Two short bronze links meet on this pin, and the pin slides up and down a bronze guide. Together they keep a block level, so play at the pin shows up as wobble.

Take the guide's outer face as datum. The guide is 3.42 mm thick, with an upright slot 11.3 mm wide, and is screwed to a flat block that closes the slot from behind. The links lie outside the guide, 0.2 mm off its face, one on the other with 0.2 mm between them. Each is 3.42 mm thick with a 10 mm eye.

The pin travels about 20 mm along the slot while the links turn on it. It pushes sideways on the slot with up to 200 N. It must not fall out, and there is no lubrication. It sits in the open, in rain and dust. One per machine, 100 machines a year.

A plain round pin would touch the slot along a line and soon wear it. So the head is a slider: 15 mm across and 3.42 mm thick, with two flats 11 mm apart that run in the 11.3 mm slot. Each flat is 10.2 mm long. The head lies against the inner link, so 0.2 mm of it stands out of the slot, and 200 N presses with 200 / (10.2 × 3.22) = 6.1 MPa on average. But the links push about 3.7 mm outside the guide's face. That tips the head within its play, and the slot's outer edge carries far more than the average. This edge will wear first, and the block's wobble grows with it. How fast it wears is still to be tried on the first machine.

The block behind the slot keeps the head in, and the head is wider than the links' eyes. On the outside an 8 mm groove takes a spring clip. The shank between is 9.96 mm thick and 7.14 mm long: two links, the gap between them and 0.1 mm of play.

Stainless 303 turns well, needs no coating that would rub off, and runs on bronze without grease. The pin is turned from bar and the flats are milled before it goes to the assembler.

CAD program (FreeCAD, mm):

```python
"""Level pin. The flats of its head slide in the guide.

z = 0 is the head's outer face, 0.2 mm outside the guide's outer face; z points outward, through the links."""

import FreeCAD as App
import Part
from FreeCAD import Vector

CLIP = {5: (11, 0.7), 8: (16, 1)}  # DIN 6799, by groove
lead_in = 0.5
pin_play, slip = 0.04, 0.1
pin_d = 10
pin_tail = 2
level_t = 3.42
level_gap = 0.2
slider_d = 15
slider_flats = 11


def steps(start, *lengths):
    """A stepped shaft, from (diameter, z of its end) steps."""
    cylinders = []
    for d, z in lengths:
        cylinders.append(Part.makeCylinder(d / 2, z - start, Vector(0, 0, start)))
        start = z
    return cylinders[0].multiFuse(cylinders[1:]).removeSplitter()


def rims(shape, d, z):
    """The circular edges of that diameter, at that height."""
    circles = [e for e in shape.Edges if isinstance(e.Curve, Part.Circle)]
    return [e for e in circles if abs(2 * e.Curve.Radius - d) < 0.005 and abs(e.Curve.Center.z - z) < 0.005]


def flats(shape, across, d, top, height):
    for side in (-1, 1):
        corner = Vector(side * across - across / 2, -d / 2, top - height)
        shape = shape.cut(Part.makeBox(across, d, height, corner))
    return shape


def make_pin(d, grip, groove, head_d, head_t, play=pin_play):
    """A headed pin, grooved for a DIN 6799 clip."""
    shank, clip_end = d - play, grip + CLIP[groove][1] + slip
    pin = steps(-head_t, (head_d, 0), (shank, grip), (groove, clip_end), (shank, clip_end + pin_tail))
    return pin.makeChamfer(lead_in, rims(pin, shank, clip_end + pin_tail) + rims(pin, head_d, -head_t))


level_grip = 2 * level_t + level_gap + slip

pin = make_pin(pin_d, level_grip, 8, slider_d, level_t)
pin = flats(pin, slider_flats, slider_d, 0, level_t)

result = pin
Part.show(result)
```
